In a brushed motor, one insulating carrier holds both brush boxes round the commutator. Radii and angles are taken from the motor's axis.

- Passing through the middle at assembly: the commutator, 22 mm across.
- Surrounding bore: radius 26.3 at its narrowest.
- Two fixed posts at 90° and 270°, 9.6 wide, from radius 16.7 outward past the edge.
- Three rubber mounts at radius 22.5, at -5°, 115° and 235°, with necks 4.3 across and 1.6 long. They are fitted from the side.
- Two brass brush boxes on the lines at 30° and 210°. Each has two tabs, 4 x 0.46, at radius 19, whose inner faces are 3.125 from the line. The tabs are bent outward behind the carrier.
- A lead grommet at 143°, 8.7 wide, reaching in to radius 24.9.
- Brush force 2 N; heat and sparks from the brushes.

50,000 a year.

The carrier must insulate and keep its shape beside hot, sparking brushes. A thermoplastic could soften there, so it is phenolic, compression moulded as a flat plate. The mounts' necks set its thickness, 1.6 mm.

It is 51.2 mm across, which leaves at least 0.7 mm to the bore, so only the rubber mounts carry it. The 24 mm hole clears the commutator by 1 mm all round.

The openings for the posts are 10.6 mm wide and start at radius 16.2, 0.5 mm clear of them. That leaves a ring 4.2 mm wide round the hole. Three notches, 3.8 mm wide and open at the edge, let the mounts slide in sideways and nip their 4.3 mm necks.

Each tab has a slot of 4.3 x 1.06 mm. Its inner edge lies 0.05 mm from the tab to place the box, and the room outside the tab is for the bend. A notch 9.7 mm wide clears the grommet.

CAD program (OpenSCAD, mm):

```openscad
// Brush plate.

$fn = 192;

FIELD_ANGLE = 30;  // the middles of the magnets and the brushes lie on this one line
POST_D = 9.6;
POST_IN = 2;
BOLT_R = 23.5;
MOUNT_R = 22.5;
MOUNT_ANGLES = [-5, 115, 235];
MOUNT_HOLE = 3.8;
PLATE_T = 1.6;
PLATE_R = 25.6;
PLATE_HOLE = 24;
BRUSH_W = 6;
BRUSH_PLAY = 0.25;
GUIDE_T = 0.46;
TAB_R = 19;
TAB_W = 4;
GUIDE_W = BRUSH_W + BRUSH_PLAY;
GROMMET_ANGLE = 143;
GROMMET_W = 6.7;
GROMMET_LIP = 1;

// slot along x, centred; length is between the centres of its ends
module slot(length, width) {
    hull()
        for (x = [-length / 2, length / 2])
            translate([x, 0]) circle(d = width);
}

module rounded_rectangle(size, r) {
    offset(r = r) square([size[0] - 2 * r, size[1] - 2 * r], center = true);
}

linear_extrude(height = PLATE_T)
    difference() {
        circle(r = PLATE_R);
        circle(d = PLATE_HOLE);

        // posts
        for (a = [90, 270])
            rotate(a) translate([BOLT_R + 2, 0])
                slot(2 * POST_IN + 4, POST_D + 1);

        // necks of the rubber mounts
        for (a = MOUNT_ANGLES)
            rotate(a) translate([MOUNT_R + 2, 0])
                slot(4, MOUNT_HOLE);

        // grommet
        rotate(GROMMET_ANGLE) translate([PLATE_R + 1, 0])
            rounded_rectangle([6, GROMMET_W + 2 * GROMMET_LIP + 1], 1);

        // tabs of the brush guides
        for (a = [0, 180], side = [-1, 1])
            rotate(FIELD_ANGLE + a)
                translate([TAB_R, side * (GUIDE_W + GUIDE_T + 0.5) / 2])
                    square([TAB_W + 0.3, GUIDE_T + 0.6], center = true);
    }
```
